A robot vacuum's front caster swivels endlessly on this vertical piece, which also keeps the caster from falling out when the robot is lifted. Heights are from the underside of the plastic roof above the caster. A socket runs from 0 to 8 mm up, with a bore of 4.13 mm at the bottom and 4.3 at the top; a circuit board lies 8 mm above it. The caster's fork ends 0.05 mm below the roof. Its blind hole is 4.04 mm at the mouth, tapers to 3.87 and ends 9 mm below the roof. The fork must turn with the piece. The worst load is 30 N upward, 5 mm behind the swivel axis, together with 30 N rearward, 24 mm below the roof, on damp floors. Make 60,000 a year.

The bending load decides the material. At the socket's lower mouth the moment is 30 × 5 + 30 × 24 = 870 N mm. A 4 mm round has a section modulus of 6.3 mm³, so it sees about 140 MPa. Stainless steel 304 carries that and doesn't rust on wet floors. Cold heading forms shank and head from wire without cutting.

The shank is 16.2 mm long. It turns in the plastic socket and reaches 8 mm into the fork, whose tapered hole grips it from about 2 mm down. A chamfered tip finds the hole.

The head is 7 mm across, well over the 4.3 mm bore, and 1.5 mm high, far below the board. It stands 0.15 mm above the socket, so the caster swivels without being clamped.

The model, in FreeCAD:

```python
"""Caster stem. Its origin is under its head, 8.15 above the underside of the roof."""

import FreeCAD as App
import Part
from FreeCAD import Vector

STEM_D = 4


def turned_piece(*corners):
    points = [Vector(x, 0, z) for x, z in corners]
    profile = Part.Face(Part.makePolygon(points + points[:1]))
    return profile.revolve(Vector(0, 0, 0), Vector(0, 0, 1), 360)


STEM = [(0, -16.2), (STEM_D / 2 - 0.4, -16.2), (STEM_D / 2, -15.7), (STEM_D / 2, 0), (3.5, 0), (3.5, 1.1), (3.1, 1.5), (0, 1.5)]

result = turned_piece(*STEM)
Part.show(result)
```
